- Stands in front of a foam-lagged vessel and carries two mains fans in the vessel's window.
- Datum: the panel's rear plane, the base's floor and the centre line.
- Fans: 120 square, 38 thick, 115 bore, 0.55 kg each, four holes on a 105 square. Centres 73 and 193 up. They sit behind the plane and must come out to the rear. Screws are 3.9 x 50.
- Vessel: two bosses end in the plane at ±25, 272 up, for 4.2 screws.
- Base: two upright 4.2 screws at ±40, 16 forward.
- A cable support is screwed on at the centre, 303 up, its face 9.5 forward.
- Leads pass forward at −56, 37 above each fan's centre, and at −55, 272 up.
- Air to 50 °C. Mains leads touch it, so it must not feed a flame.
- 4,000 a year.

The fans weigh only 11 N together, but a flat 3 mm plate with two 115 mm holes would be limp: just 5 mm is left between them. So the plate has a rim, broken only by the slots for the leads, 9 mm deep overall and about 2.5 mm thick.

Flame-retardant ABS, injection moulded, takes plate, rim, foot and bosses in one piece. The back is flat and forms the parting face.

A 50 mm screw through a 38 mm fan leaves 12 mm, so the eight fan bosses are 12 mm long and the thread is used fully. The screws enter from the rear, and the fans leave that way.

A foot reaches 22 mm forward, with two slots open to the front for the base's screws. Two holes of 4.5 mm meet the vessel's bosses. An ear 30 mm wide rises above the plate for the cable support. Slots of 8 and 4 mm pass the leads.

The model, in CadQuery:

```python
"""Fan panel, placed as in the product: its rear plane is y = 122, the base's floor z = 47, and the front lies toward -y."""

import cadquery as cq

SIDES = (-1, 1)
WALL, DRAFT = 3, 1
ROOT_R = WALL / 2
RIB_R = 0.8
CLEAR = 4.5
BOSS_D = 8.5
FLOOR_Z = 47
FOAM_FRONT = 122
FOAM_TOP = 338
FAN = 120
FAN_PITCH = 105
FAN_BORE = 115
FANS_Z = 180
FAN_LEAD = (-56, 37)
FAN_ZS = [FANS_Z + s * FAN / 2 for s in SIDES]
HEADER_Z = 319
HANGER_X = 25
PROBE_X = -55
FAN_BOSS_L = 12
PANEL_FEET, BRIDGE_Y, BRIDGE_Z = [(40 * s, 106) for s in SIDES], 112.5, 350
FAN_SCREWS = [(i * FAN_PITCH / 2, z + j * FAN_PITCH / 2) for z in FAN_ZS for i in SIDES for j in SIDES]
SLOT_L = 20


def upright(y):
    """The plane across the product at y: sketches are in x and z, and extrude toward the front."""
    return cq.Workplane("XZ", origin=(0, y, 0))


def outline(y, rim, sill):
    """The plate, and ear for the cable support, drawn in by rim."""
    r, root = 5 - rim, ROOT_R + rim
    x, ear_x = (FAN + 18) / 2 - rim, 15 - rim
    bottom, top, ear_top = FLOOR_Z + sill, FOAM_TOP - rim, BRIDGE_Z + 10 - rim
    return (
        upright(y)
        .moveTo(-x + r, bottom)
        .lineTo(x - r, bottom)
        .tangentArcPoint((r, r))
        .lineTo(x, top - r)
        .tangentArcPoint((-r, r))
        .lineTo(ear_x + root, top)
        .tangentArcPoint((-root, root))
        .lineTo(ear_x, ear_top - r)
        .tangentArcPoint((-r, r))
        .lineTo(-ear_x + r, ear_top)
        .tangentArcPoint((-r, -r))
        .lineTo(-ear_x, top + root)
        .tangentArcPoint((-root, -root))
        .lineTo(-x + r, top)
        .tangentArcPoint((-r, -r))
        .lineTo(-x, bottom + r)
        .tangentArcPoint((r, -r))
        .close()
    )


panel = outline(FOAM_FRONT, 0, 0).extrude(9, taper=0.6)
panel = panel.cut(outline(FOAM_FRONT - WALL, 2.5, 3.3).extrude(9, taper=-DRAFT))
panel = panel.faces("|Y").faces(">Y[-2]").edges().fillet(ROOT_R)

# foot
panel = panel.union(upright(FOAM_FRONT).center(0, FLOOR_Z + 1.6).rect(FAN - 6, 3.2).extrude(22, taper=0.6))
panel = panel.cut(
    cq.Workplane("XY", origin=(0, 0, FLOOR_Z))
    .pushPoints([(x, y - SLOT_L / 2) for x, y in PANEL_FEET])
    .slot2D(SLOT_L + CLEAR, CLEAR, 90)
    .extrude(4)
)

# bosses with rounded roots
floor = FOAM_FRONT - WALL
panel = panel.union(
    upright(floor).center(0, BRIDGE_Z).circle(BOSS_D / 2).extrude(floor - BRIDGE_Y, taper=DRAFT)
)
# the fans are screwed on from the rear, and come out that way
panel = panel.union(
    upright(floor).pushPoints(FAN_SCREWS).circle(BOSS_D / 2).extrude(FAN_BOSS_L - WALL, taper=DRAFT)
)
panel = panel.edges("%CIRCLE").filter(lambda e: abs(e.radius() - BOSS_D / 2) < 1e-3).fillet(RIB_R)
panel = panel.cut(
    upright(FOAM_FRONT).center(0, BRIDGE_Z).circle(CLEAR / 2).extrude(FOAM_FRONT - BRIDGE_Y, taper=-0.6)
)
panel = panel.cut(upright(FOAM_FRONT).pushPoints(FAN_SCREWS).circle(3 / 2).extrude(FAN_BOSS_L, taper=-0.6))

panel = panel.cut(upright(FOAM_FRONT).pushPoints([(0, z) for z in FAN_ZS]).circle(FAN_BORE / 2).extrude(WALL))
panel = panel.cut(
    upright(FOAM_FRONT).pushPoints([(s * HANGER_X, HEADER_Z) for s in SIDES]).circle(CLEAR / 2).extrude(WALL)
)

# notches for the leads of fans and probe
panel = panel.cut(
    upright(FOAM_FRONT)
    .pushPoints([(FAN_LEAD[0] - SLOT_L / 2, z + FAN_LEAD[1]) for z in FAN_ZS])
    .slot2D(SLOT_L + 8, 8)
    .extrude(10, taper=-DRAFT)
)
panel = panel.cut(
    upright(FOAM_FRONT)
    .center(PROBE_X - SLOT_L / 2, HEADER_Z)
    .slot2D(SLOT_L + 4, 4)
    .extrude(10, taper=-DRAFT)
)

result = panel
```
